The floor closes the bottom of a benchtop darkroom cabinet and carries its feet and a pull-out table. 300 a year. Datum: centre of the underside; x across, y toward the door, z up.

- Side walls stand 397 mm apart. Their lips, 1.5 thick, turn in to x = ±180, with outer faces at y = ±190.
- Back and front panels lie against y = -190 and +190. The front panel's M4 studs enter at x = ±90, z = 14.
- The door opening starts at z = 25; nothing may rise above that there.
- Four feet take M4 screws from below at x = ±187, y = -165 and 170. The front pair may carry 200 N each.
- Two slide brackets with 6 mm holes are fixed from inside at x = ±150.2, y = ±160. The rear points may be pulled up with 60 N each.
- A 0.25 litre spill must stay in; corners are sealed after assembly.

A shallow tray answers both the spill and the joints. I fold it from 1.5 mm DC01 with four 25 mm walls, which reach the door opening's edge and give the spot welds more than the 17 mm of lap they need. Spread over the floor, 0.25 litre is under 2 mm deep.

The front and rear walls are 359.4 mm long, so they drop between the side walls' lips with 0.3 mm at each end and lie flush with them. The side walls of the tray are 373 mm long and stop short of the lips. The open corners are left for sealant.

The feet get pressed-in M4 nuts in 5.4 mm holes, 11.5 mm from the tray's outer sides, where the walls stiffen the sheet. The brackets get four pressed-in studs in 4 mm holes, so one person can nut them from inside. The two holes for the front panel's studs are 6 mm, to absorb errors from bends and welds.

The part in build123d (millimetres):

```python
"""Floor."""

from build123d import *

WIDTH, HEIGHT, FOOT = 400, 635, 10
DEPTH = 380
SHEET, THIN, THICK = 1.5, 1, 2  # every bend has an inside radius of one thickness
FIT, COAT = 0.4, 0.1  # play a side where one folded pan goes over another, and the room that powder takes on a face
TOP, MID, SIDE_X = FOOT + HEIGHT, DEPTH / 2, WIDTH / 2
INSIDE = WIDTH - 2 * SHEET
LENS_Y = MID
LIP = 20
DECK_LIP = 25
CEILING_Z = 466
HATCH, HATCH_Y, HATCH_LAP = (276, 262), 222, 17
STUD_HOLE = 6
SEAM_Z = 448
PORT_X = 176
PORT_Z = 568
PORT_SCREWS = 109
SERVICE_LABEL_Z = 565
DOOR_W = WIDTH
DOOR_T = 20
FACE_Y, DOOR_GAP = DEPTH + THICK, 4.5
LINER_Y = FACE_Y + DOOR_GAP
HINGE_Z = (70, 238, 406)
HINGE_SCREWS = 25
LEAF_T = 4
HINGE_X, HINGE_Y = SIDE_X + LEAF_T, FACE_Y + DOOR_GAP / 2
SWITCH_X = -170
SWITCH_Z = 478
PIN_HOLE = 4.5
TABLE_W, TABLE_D, TABLE_H, TABLE_Z = 320, 280, 104, 42
PAN_Z = TABLE_Z + 58
PAN_H = 30
PAN_STANDOFF = 4
TUBES = 6
TUBE_PITCH = 36
RIDGE_TAB_X = 80
BALLAST = (110, 30, 22)
THERMOSTAT_SCREWS = 24
TABLE_INLET_X = -100
CLIP_X, CLIP_Z, CLIP_SLANT = 0, TABLE_Z + 38, 30
SLIDE_T = 12.7
SLIDE_Z = TABLE_Z + 20
RAIL_X = TABLE_W / 2 + SLIDE_T + SHEET
PLATE_T = 16
HEAD_COUNTERBORE = (9, 5.4)
HEAD_Z = TOP + PLATE_T
PCB_T = 1.6
BOARD_STANDOFF = 16
BOARD_Y = 2
BOARD_Z = 474
BOARD_HOLES = [(8, 5), (50, 5), (8, 54), (8, 124), (50, 124), (50, 80)]
BAR_Z = 340
BAR_STANDOFF = 6
BAR_HOLES = (-100, 0, 100)
UP, DOWN, RIGHT, LEFT, FRONT, REAR = (0, 0, 1), (0, 0, -1), (1, 0, 0), (-1, 0, 0), (0, 1, 0), (0, -1, 0)
ON = (Align.CENTER, Align.CENTER, Align.MIN)
ONWARD = (Align.CENTER, Align.MIN, Align.MIN)
BOTH = (1, -1)
CUT = Mode.SUBTRACT


def at(x, y, z, normal=UP, along=None):
    """A place whose z axis is normal and whose x axis is along."""
    return Plane((x, y, z), x_dir=along or (FRONT if normal[0] else RIGHT), z_dir=normal).location


def behind(seats, grip):
    """The far side of a joint, where its nut sits."""
    return [seat * Pos(0, 0, -grip) * Rot(180, 0, 0) for seat in seats]


FLOOR = at(0, MID, FOOT)
COVER = at(0, HATCH_Y, CEILING_Z - SHEET, DOWN)
GLASS_Z = TABLE_Z + TABLE_H
SLIDES = [at(s * TABLE_W / 2, MID, SLIDE_Z, (s, 0, 0)) for s in BOTH]
TUBE_Y = [LENS_Y + (i - (TUBES - 1) / 2) * TUBE_PITCH for i in range(TUBES)]
RIDGES = [at(0, y + TUBE_PITCH / 2, PAN_Z + THIN) for y in TUBE_Y[:-1]]
BALLASTS = [at(0, y + TUBE_PITCH / 2, PAN_Z, DOWN, LEFT) for y in TUBE_Y[::2]]
TABLE_REAR = LENS_Y - TABLE_D / 2
THERMOSTAT = at(0, LENS_Y + TUBE_PITCH, PAN_Z, DOWN)
CORD_CLIP = at(CLIP_X, TABLE_REAR, CLIP_Z, REAR) * Rot(0, 0, CLIP_SLANT)
CONTROL = at(SIDE_X - BOARD_STANDOFF, BOARD_Y, BOARD_Z, LEFT)
BARS = [at(s * (SIDE_X - BAR_STANDOFF), LENS_Y, BAR_Z, (-s, 0, 0), (0, 0, s)) for s in BOTH]
ROOF_SEATS = [at(x, -SHEET, TOP - 9.5, REAR) for x in (-165, 0)]
CEILING_SEATS = [at(s * 121, -SHEET, SEAM_Z + 6.5, REAR) for s in BOTH]
INLET_SEATS = [at(-135, -SHEET, 560, REAR)]
PORT_SEATS = [at(PORT_X, -SHEET, PORT_Z + s * PORT_SCREWS / 2, REAR) for s in BOTH]
FOOT_SEATS = [at(s * (SIDE_X - 13), y, FOOT - 4, DOWN) for s in BOTH for y in (25, DEPTH - 20)]
RAIL_STUDS = [at(s * (RAIL_X - 24), y, FOOT) for s in BOTH for y in (30, DEPTH - 30)]
COVER_SEATS = [COVER * seat * Pos(0, 0, THIN) for seat in GridLocations(HATCH[0] + HATCH_LAP, HATCH[1] / 2 - 6, 2, 3)]
OUTER_SEATS = [slide * Pos(x, 0, SLIDE_T - 1.5) * Rot(180, 0, 0) for slide in SLIDES for x in (-155, 155)]
INNER_SEATS = [slide * Pos(x, 0, 1.5) for slide in SLIDES for x in (-100, 100)]
PAN_SEATS = [at(s * TABLE_W / 2, LENS_Y + k * 2 * TUBE_PITCH, PAN_Z + PAN_H / 2, (s, 0, 0)) for s in BOTH for k in BOTH]
FRAME_SEATS = [at(s * (TABLE_W / 2 + FIT + THIN), LENS_Y + k * 50, GLASS_Z - 10, (s, 0, 0)) for s in BOTH for k in BOTH]
RIDGE_SEATS = [ridge * Pos(s * RIDGE_TAB_X, s * TUBE_PITCH / 2, THIN) for ridge in RIDGES for s in BOTH]
BALLAST_SEATS = [ballast * Pos(s * (BALLAST[0] / 2 + 5), 0, 2) for ballast in BALLASTS for s in BOTH]
THERMOSTAT_SEATS, CLIP_SEATS = [THERMOSTAT * Pos(s * THERMOSTAT_SCREWS / 2, 0, THIN) for s in BOTH], [CORD_CLIP * Pos(0, 0, SHEET)]
JAMB_SEATS, LEAF_SEATS = ([at(HINGE_X, HINGE_Y + way * HINGE_SCREWS / 2, z + s * HINGE_SCREWS / 2, RIGHT) for z in HINGE_Z for s in BOTH]
                          for way in (-1, 1))
LINER_SEATS = [at(-DOOR_W / 2, LINER_Y + DOOR_T / 2, z, LEFT) for z in HINGE_Z]
HEAD_SEATS = [at(x, y, HEAD_Z - HEAD_COUNTERBORE[1]) for x, y in ((-108, 102), (-108, 220), (48, 170), (48, 220))]
BOARD_SEATS = [CONTROL * Pos(u, -v, PCB_T) for u, v in BOARD_HOLES]
BAR_SEATS = [bar * Pos(0, y, PCB_T) for bar in BARS for y in BAR_HOLES]
JAMB_STUDS = [at(s * (SIDE_X - 12), FACE_Y, z, REAR) for s in BOTH for z in (100, 250, 400, 590)]
ARCH_STUDS, LINTEL_STUDS, SILL_STUDS = ([at(s * x, FACE_Y, z, REAR) for s in BOTH] for x, z in ((70, TOP - 9.5), (90, CEILING_Z - 14), (90, FOOT + 14)))
FRONT_STUDS = JAMB_STUDS + ARCH_STUDS + LINTEL_STUDS + SILL_STUDS
BONDS = {**{f"to {name}": (at(x, y, CEILING_Z - SHEET), SHEET)
            for name, x, y in (("inlet", -105, 30), ("table", 50, 30), ("panel", -40, 30), ("front", 170, 310))},
         "to door": (at(SIDE_X, 335, 390, LEFT), SHEET), "door": (at(150, LINER_Y + SHEET, 280, REAR, UP), SHEET),
         "panel": (at(0, -SHEET, SERVICE_LABEL_Z, FRONT, LEFT), SHEET), "front": (at(50, FACE_Y, 490, REAR), THICK),
         "table": (at(TABLE_INLET_X - 25, LENS_Y - 2 * TUBE_PITCH + 22, TABLE_Z), SHEET), "pan": (at(-110, LENS_Y - TUBE_PITCH, PAN_Z + THIN, DOWN), THIN)}
EARTH_STUDS = {name: stud for name, (stud, t) in BONDS.items()}
CEILING_BONDS = list(BONDS)[:4]
CLINCH_HOLE = {"Clinch nut M4": 5.4, "Clinch nut M3": 4.2, "Stud": 4, "Earth stud": 4, "Board standoff": 4.2, "Bar standoff": 4.2,
               "Pan standoff": 7.1, "Door pin": PIN_HOLE}
BAR_FEET = [seat * Pos(0, 0, -PCB_T - BAR_STANDOFF) for seat in BAR_SEATS]
PRESSED = {
    "Right side-1": {"Earth stud": [EARTH_STUDS["to door"]], "Bar standoff": BAR_FEET[:3],
                     "Board standoff": [seat * Pos(0, 0, -PCB_T - BOARD_STANDOFF) for seat in BOARD_SEATS]},
    "Left side-1": {"Bar standoff": BAR_FEET[3:]},
    "Floor-1": {"Clinch nut M4": behind(FOOT_SEATS, 4 + SHEET), "Stud": RAIL_STUDS},
    "Roof-1": {"Clinch nut M4": behind(ROOF_SEATS, 2 * SHEET) + behind(HEAD_SEATS, PLATE_T - HEAD_COUNTERBORE[1] + SHEET)},
    "Service panel-1": {"Earth stud": [EARTH_STUDS["panel"]]},
    "Ceiling-1": {"Clinch nut M4": behind(CEILING_SEATS, 2 * SHEET) + behind(COVER_SEATS, THIN + SHEET),
                  "Earth stud": [EARTH_STUDS[name] for name in CEILING_BONDS]},
    "Inlet plate-1": {"Clinch nut M4": behind(INLET_SEATS, 2 * SHEET)},
    "Connector plate-1": {"Clinch nut M3": behind(PORT_SEATS, 2 * SHEET)},
    "Front panel-1": {"Stud": FRONT_STUDS, "Earth stud": [EARTH_STUDS["front"]]},
    "Door liner-1": {"Clinch nut M4": behind(LEAF_SEATS, LEAF_T + THIN + FIT + SHEET) + behind(LINER_SEATS, THIN + FIT + SHEET),
                     "Earth stud": [EARTH_STUDS["door"]], "Door pin": [at(SWITCH_X, LINER_Y + SHEET, SWITCH_Z, REAR)]},
    "Slide bracket-1": {"Clinch nut M4": behind(OUTER_SEATS[:2], 1.5 + SHEET)},
    "Slide bracket-2": {"Clinch nut M4": behind(OUTER_SEATS[2:], 1.5 + SHEET)},
    "Table housing-1": {"Clinch nut M4": behind(INNER_SEATS, 1.5 + SHEET) + behind(FRAME_SEATS, THIN + FIT + SHEET) + behind(CLIP_SEATS, 2 * SHEET),
                        "Earth stud": [EARTH_STUDS["table"]]},
    "Lamp pan-1": {"Pan standoff": [seat * Pos(0, 0, -SHEET - COAT - PAN_STANDOFF) for seat in PAN_SEATS], "Earth stud": [EARTH_STUDS["pan"]],
                   "Clinch nut M3": behind(RIDGE_SEATS + THERMOSTAT_SEATS, 2 * THIN) + behind(BALLAST_SEATS, 2 + THIN)}}


def holes(home, places, d, reach=6):
    """Round holes through the piece that stands at home."""
    with Locations(*[home.inverse() * place for place in places]):
        Cylinder(d / 2, 2 * reach, mode=CUT)


def clinch_holes(home, sheet):
    for fastener, places in PRESSED[sheet].items():
        holes(home, places, CLINCH_HOLE[fastener], 2)


def bend(length, t, angle=90):
    """The curved metal of a bend that starts on the x axis and runs toward +y."""
    with BuildPart() as curve:
        with BuildSketch(Plane.XZ):
            Rectangle(length, t, align=(Align.CENTER, Align.MIN))
        revolve(axis=Axis((0, 0, 2 * t), RIGHT), revolution_arc=angle)
    return curve.part


def past_bend(t, angle=90):
    return Pos(0, 0, 2 * t) * Rot(angle, 0, 0) * Pos(0, 0, -2 * t)


def tray(w, d, t, **flanges):
    """A sheet of w x d outside, with flanges (height, length) folded up at its edges N, S, E and W."""
    lost = {side: 2 * t * (side in flanges) for side in "NSEW"}
    flat_w, flat_d = w - lost["E"] - lost["W"], d - lost["N"] - lost["S"]
    with BuildPart() as sheet:
        with Locations(((lost["W"] - lost["E"]) / 2, (lost["S"] - lost["N"]) / 2)):
            Box(flat_w, flat_d, t, align=ON)
        for side, (height, length) in flanges.items():
            reach, span = (d, flat_w) if side in "NS" else (w, flat_d)
            edge = Rot(0, 0, 90 * "NWSE".index(side)) * Pos(0, reach / 2 - 2 * t)
            add(edge * bend(min(length, span), t))
            with Locations(edge * past_bend(t)):
                Box(length, height - 2 * t, t, align=ONWARD)
    return sheet.part


def deck(rear=DECK_LIP):
    """Floor and ceiling fit between the sides and their lips."""
    side, between_lips = (DECK_LIP, DEPTH - 7), WIDTH - 2 * LIP - 0.6
    return tray(INSIDE, DEPTH, SHEET, N=(DECK_LIP, between_lips), S=(rear, between_lips), E=side, W=side)


with BuildPart() as floor:
    add(deck())
    holes(FLOOR, SILL_STUDS, STUD_HOLE)
    clinch_holes(FLOOR, "Floor-1")

result = floor.part
```
